This part carries a robot's whole arm. It stands on the torso's side plate and holds the first arm joint; two per robot, 300 a year.

Datum is the side plate's outer face and the joint's axis. The plate is 10 mm thick, with a central hole of 60.2 mm and eight clearance holes for M4 on a 78 mm circle. The joint's flange, 93 mm across, must sit 92.5 mm out, held by eight M3 screws on an 82 mm circle. Its 74 mm body reaches 49 mm back from there. Behind it the arm's leads need room to reach their plugs, and then a way into the torso. A cover with a 93.3 mm bore is bonded round the outside.

With the arm loaded and stretched sideways, the plate sees about 92 N m of bending; the joint's peak torque is 107 N m. The joint's axis must be square to the plate. Indoor use, white.

Everything here is round about one axis, so it is turned from 6061-T6 bar. The joint's bore and the outside are cut in one chucking, then the spigot.

The outside is 93 mm, to match the joint and the cover. The 74 mm bore leaves a wall of 9.5 mm. Stress would allow far less, about 2 MPa at 92 N m, but the M3 threads on the 82 mm circle need this metal round them.

The bore runs 70.5 mm deep, about 21 mm past the joint, for the leads and their plugs. It then narrows to 50 mm, which leaves a thick foot for eight M4 threads, 10 mm deep. With an assumed 4 kN in each screw and a friction of 0.15, the foot holds 8 x 4,000 x 0.15 x 0.039 = 187 N m, above the peak of 107.

A spigot of 59.8 mm, 4 mm long, centres it in the plate. The leads pass the rim of the 50 mm bore at the spigot's end and could rub on it if it were left sharp, so it has a 1 mm chamfer. The holes are drilled in a jig, and the outside is painted.

The part in build123d (millimetres):

```python
"""Shoulder mount. The joint's axis is z, and the arm lies toward +z. z = 0 is the front of the joint's 2.5 mm flange; the side plate's outer face lies at z = -95."""

import math
from dataclasses import dataclass
from build123d import *

SEAM_X = 176
SOCKET_GAP = 52  # degrees to each side of a link's neck that have no radial screw
CASE_FLANGE = 2.5
PARTITION = 3
SEAT_FLOOR = 3.5
SEAT_L = 6
BOARD_STAND = 5
ENCODER_GAP = 2.4
MAGNET_GAP = 1.8
BRAKE_FLAT = 0.7
NOTCH_W = 8


@dataclass(frozen=True)
class Size:
    """One size of arm joint. Its axis is z; the seam lies at z = 0, the motor below it and the output above."""
    name: str
    skin: float  # the arm's diameter at this joint
    frame: int  # strain wave set: size, pitch circle, length, and the circular spline's diameter, width and bolt circle
    pitch_d: float
    length: float
    spline_d: float
    spline_w: float
    spline_pcd: float
    screw: float  # thread and number of the flange and hub screws, and the flange's bolt circle
    screws: int
    flange_pcd: float
    rollers: tuple  # the output bearing's pitch circle and its rollers' diameter
    radial: int  # screws that hold the next link on the hub
    case_d: float  # motor: housing, stator, stack, end winding, air gap, rotor bore and torque
    motor_d: float
    stack: float
    winding: float
    gap_d: float
    rotor_bore: float
    motor_nm: float
    journal: float  # rotor bearings: bore, then name, diameter and width of each
    front: tuple
    rear: tuple
    wave_seat: float
    cable_bore: float  # the cable tube's bore, and the name and diameter of its bearing
    tube_bearing: tuple
    lead_d: float  # phases, thermistor and brake in one sleeve
    brake_w: float
    brake_nm: float
    rated: float  # at 65% of 101 times the motor's torque, and within the gear's average torque of 64 N m
    peak: float
    speed: float

    ring_d = property(lambda j: j.skin - 4)  # output bearing and flexspline flange
    hub_d = property(lambda j: j.skin - 9)
    crown_d = property(lambda j: j.spline_d + 6)  # the hub above its shoulder
    hub_top = property(lambda j: j.length + 4.5)
    hub_screw = property(lambda j: 2 * round((j.hub_top - j.spline_z + 1.7 * j.screw) / 2))  # its length
    spline_z = property(lambda j: j.length - j.spline_w)
    race_d = property(lambda j: j.flange_pcd - CAP_HEAD[j.screw] - 1)  # the output bearing's outer ring above its screws
    race_depth = property(lambda j: j.rollers[1] / math.sqrt(2))
    radial_angles = property(lambda j: [SOCKET_GAP + (360 - 2 * SOCKET_GAP) * k / (j.radial - 1) for k in range(j.radial)])
    tube_d = property(lambda j: j.cable_bore + 2)
    stack_top = property(lambda j: -PARTITION - 1 - j.winding)
    winding_end = property(lambda j: j.stack_top - j.stack - j.winding)
    case_end = property(lambda j: j.winding_end - 1 - j.brake_w)
    seat_end = property(lambda j: j.case_end - SEAT_FLOOR)
    boss_top = property(lambda j: j.seat_end + SEAT_L)  # the rear bearing's boss reaches into the brake
    boss_d = property(lambda j: j.rear[1] + 3)
    rear_z = property(lambda j: j.boss_top - j.rear[2])
    board_z = property(lambda j: j.seat_end - BOARD_STAND)
    encoder_z = property(lambda j: j.board_z + ENCODER_GAP)
    magnet_z = property(lambda j: j.board_z + MAGNET_GAP)
    seat_pcd = property(lambda j: j.case_d - 5.5)
    brake_pcd = property(lambda j: min(j.motor_d - 6, 42))
    shaft_end = property(lambda j: j.seat_end - 0.5)
    lead_r = property(lambda j: (j.motor_d - j.lead_d) / 2 - 1.6)
    lead_hole = property(lambda j: round(j.lead_d + 1.4, 1))
    encoder_d = property(lambda j: max(j.journal + 7, 28))
    magnet_d = property(lambda j: j.journal - 1)
    flat_x = property(lambda j: j.journal / 2 + 1 - BRAKE_FLAT)
    notch_x = property(lambda j: (j.race_d + NOTCH_W) / 2)
    board_d = property(lambda j: j.case_d - 0.8)
    board_hole = property(lambda j: j.cable_bore + 1)
    plug_x = property(lambda j: j.case_d / 4 + 4)


SHOULDER = Size("Shoulder", 93, 20, 50.8, 29, 70, 7.5, 62, 3, 8, 82, (64, 3), 10, 74, 60, 20, 4, 44, 33, 0.94, 25, ("6805", 37, 7), ("6705", 32, 4), 22, 13, ("6702", 21), 3.6, 8, 0.9, 62, 107, 120)
FRAME_X = 71
FRAME_T = 10
MOUNT_PCD, MOUNT_SPIGOT, MOUNT_BORE = 78, 60, 50
UP, DOWN = (0, 0, 1), (0, 0, -1)
PITCH = {2: .4, 2.5: .45, 3: .5, 4: .7, 5: .8, 6: 1, 8: 1.25, 10: 1.5}  # ISO 261, coarse
CAP_HEAD = {2: 3.8, 2.5: 4.5, 3: 5.5, 4: 7, 5: 8.5, 6: 10, 8: 13, 10: 16}  # ISO 4762


@dataclass(frozen=True)
class Bore:
    """A drilled hole: its mouth, its direction, its size and the depth that has this size."""
    at: tuple
    along: tuple
    d: float
    depth: float
    kind: str = "drill"  # or "tap" or "ream"
    blind: bool = False
    sink: float = 0  # diameter of a 90 degree countersink
    recess: tuple = ()  # diameter and depth of a counterbore
    spare: float = 2.5  # pitches of drilled hole under a blind thread

    drill_d = property(lambda h: h.d - PITCH[h.d] if h.kind == "tap" else h.d - 0.2 * (h.kind == "ream"))
    drill_depth = property(lambda h: h.depth + h.blind * (h.spare * PITCH[h.d] if h.kind == "tap" else 0.5 * (h.kind == "ream")))
    point = property(lambda h: h.drill_d / 2 / math.tan(math.radians(59)))


def tapped(at, along, thread, depth, blind=True):
    return Bore(tuple(at), tuple(along), thread, depth, "tap", blind)


def polar(r, degrees, z=0):
    return r * math.cos(math.radians(degrees)), r * math.sin(math.radians(degrees)), z


def spaced(count, first=0):
    return [first + 360 * k / count for k in range(count)]


def spun(outline):
    """The solid of an (r, z) outline about z."""
    return Solid.revolve(Face(Wire.make_polygon([(r, 0, z) for r, z in outline])), 360, Axis.Z)


def turn(outline, mode=Mode.ADD):
    """Revolves an (r, z) outline about z, in the part that is being built."""
    with BuildSketch(Plane.XZ) as sketch:
        Polygon(*outline, align=None)
    revolve(sketch.sketch, Axis.Z, mode=mode)


def drill(holes):
    """Cuts holes in the part that is being built; a blind one ends in the drill's point."""
    tools = []
    for h in holes:
        r, core = h.d / 2, h.drill_d / 2
        mouth = [(h.sink / 2, -0.3), (h.sink / 2, 0), (r, h.sink / 2 - r)] if h.sink else [(r, -0.3)]
        if h.recess:
            mouth = [(h.recess[0] / 2, -0.3), (h.recess[0] / 2, h.recess[1]), (r, h.recess[1])]
        below = [(core, h.depth), (core, h.drill_depth)] * (h.kind != "drill") + [(0, h.drill_depth + h.point)]
        end = [(r, h.depth), *below] if h.blind else [(r, h.depth + 0.5), (0, h.depth + 0.5)]
        tools.append(Plane(h.at, z_dir=h.along) * spun([(0, -0.3), *mouth, *end]))
    add(tools, mode=Mode.SUBTRACT)


def flange_points(j, z):
    return [polar(j.flange_pcd / 2, a, z) for a in spaced(j.screws, 180 / j.screws)]


def mouth_holes(j):
    return [tapped(p, DOWN, j.screw, 8) for p in flange_points(j, -CASE_FLANGE)]


FRAME_OUT = FRAME_X + FRAME_T


def mount_outline():
    """The bore's rim at the spigot's end has a chamfer of 1, so that the leads don't rub on a sharp edge."""
    r, bore, foot, spigot = SHOULDER.skin / 2, SHOULDER.case_d / 2, FRAME_OUT - SEAM_X, MOUNT_SPIGOT / 2 - 0.1
    return [(bore + 0.4, -CASE_FLANGE), (bore, -CASE_FLANGE - 0.4), (bore, foot + 22), (MOUNT_BORE / 2, foot + 10), (MOUNT_BORE / 2, foot - 3), (MOUNT_BORE / 2 + 1, foot - 4), (spigot - 0.5, foot - 4), (spigot, foot - 3.5),
            (spigot, foot), (r - 0.5, foot), (r, foot + 0.5), (r, -CASE_FLANGE - 0.4), (r - 0.4, -CASE_FLANGE)]


def mount_holes():
    return [*mouth_holes(SHOULDER), *(tapped(polar(MOUNT_PCD / 2, a, FRAME_OUT - SEAM_X), UP, 4, 10) for a in spaced(8, 22.5))]


outline = mount_outline()
holes = mount_holes()

with BuildPart() as part:
    turn(outline)
    if holes:
        drill(holes)

result = part.part
```
